- Two of these carry a drone's battery tray below two level rails and slide along them with it.
- Datum: midway between the rail axes, which lie at x ±30, z 0.
- On each rail runs a bush that snaps into a 12 mm bore. It has 5.75 mm between flange and barb and needs a little end play.
- The tray's top face is at z −32. The tray is 2 mm thick, with 2.9 mm holes at x ±12 for 2.5 × 8 mm screws from below.
- Leg mountings fill the space above z 8. Screw heads, 4.5 mm across at x ±38.9, come down to z 4.6, and the bracket slides past them.
- Loads on each: about 35 N down in a hard landing; 18 N along the rails at tray height when the owner pushes the battery.
- 40,000 a year, outdoors.

Sliding past the leg screws limits the eyes. At 15.2 mm outside they clear the heads by about 0.5 mm and leave a 1.6 mm wall round the 12 mm bore. The bracket is 5.5 mm thick, which gives the bush 0.25 mm of end play.

From each eye two 3.2 mm struts run down and inward to a 3.6 mm bar on the tray, with a slit between them. The push along the rails bends the struts across their thickness. At worst 18 N × 32 mm on four sections of 3.2 × 5.5 mm gives about 9 MPa, low for PA6-GF30.

The same material takes thread-forming screws directly. Bosses 8.6 mm high stand over the screws, with 2.1 mm pilots 7.2 mm deep; the screws enter 6 mm.

It is injection moulded, parted on its middle plane with 1° of draft, and one slide forms the seat and pilots. Chamfers at the eyes lead the bushes in.

The part in FreeCAD (millimetres):

```python
"""Tray bracket."""

import math
import FreeCAD as App
import Part
from FreeCAD import Vector

DRAFT = 1
LEAD_IN = 0.3
PILOT_D, PILOT_DEPTH = 2.1, 7.2  # for the thread-forming screws
RAIL_PITCH = 60
TRAY_DROP = 32
BRACKET_SCREW_X = 12
BRACKET_T, BAR_H, BOSS_H, BOSS_X = 5.5, 3.6, 8.6, (9, 17)
EYE_D, EYE_BORE = 15.2, 12
STRUT, SLIT_R = 3.2, 0.6
STRUTS = (((11, -25), (24.5, -2.4)), ((15.4, -26.5), (32.8, -5.2)))


def drafted(wire, direction):
    inset = direction.Length * math.tan(math.radians(DRAFT))
    end = wire.makeOffset2D(-inset, 2).translated(direction)
    return Part.makeLoft([wire, end.Wires[0]], True, True)


def make_tray_bracket():
    eye, seat = Vector(RAIL_PITCH / 2, 0, 0), -TRAY_DROP
    half = BRACKET_T / 2
    to_face = Vector(0, -half, 0)

    bar = Part.makeBox(BOSS_X[1] + 1, half, BAR_H + 1, Vector(-1, -half, seat - 1))
    boss = Part.makeBox(BOSS_X[1] - BOSS_X[0], half, BOSS_H, Vector(BOSS_X[0], -half, seat))
    struts = []
    for foot, top in STRUTS:
        a, b = Vector(foot[0], 0, foot[1]), Vector(top[0], 0, top[1])
        side = (b - a).cross(Vector(0, 1, 0))
        side.normalize()
        side = side * (STRUT / 2)
        strut = Part.makePolygon([a - side, b - side, b + side, a + side, a - side])
        struts.append(Part.Face(strut).extrude(to_face))
    ring = Part.makeCylinder(EYE_D / 2, half, eye, Vector(0, -1, 0))
    profile = bar.multiFuse([boss, ring] + struts).removeSplitter()
    outline = [f for f in profile.Faces if f.CenterOfMass.y > -1e-6][0]
    outer = outline.OuterWire

    # One quarter, drafted from the middle plane
    bracket = drafted(outer, to_face)
    for wire in outline.Wires:
        if wire.isSame(outer):
            continue
        slit = wire.makeOffset2D(-SLIT_R, 2).makeOffset2D(SLIT_R, 0)
        slit = slit.translated(to_face).Wires[0]
        bracket = bracket.cut(drafted(slit, Vector(0, half, 0)))
    bracket = bracket.common(
        Part.makeBox(RAIL_PITCH, 2 * BRACKET_T, 2 * TRAY_DROP, Vector(0, -BRACKET_T, seat))
    )
    bore = Part.makeCylinder(
        EYE_BORE / 2, 2 * BRACKET_T, eye - Vector(0, BRACKET_T, 0), Vector(0, 1, 0)
    )
    sink = Part.makeCone(
        EYE_BORE / 2 + LEAD_IN, EYE_BORE / 2, LEAD_IN, eye + to_face, Vector(0, 1, 0)
    )
    bracket = bracket.cut(bore).cut(sink)

    bracket = bracket.fuse(bracket.mirror(Vector(0, 0, 0), Vector(1, 0, 0))).removeSplitter()
    bracket = bracket.fuse(bracket.mirror(Vector(0, 0, 0), Vector(0, 1, 0))).removeSplitter()

    for s in (1, -1):
        screw = Vector(s * BRACKET_SCREW_X, 0, seat)
        bracket = bracket.cut(Part.makeCylinder(PILOT_D / 2, PILOT_DEPTH, screw))
        bracket = bracket.cut(Part.makeCone(PILOT_D / 2 + LEAD_IN, PILOT_D / 2, LEAD_IN, screw))
    return bracket


result = make_tray_bracket()
Part.show(result)
```
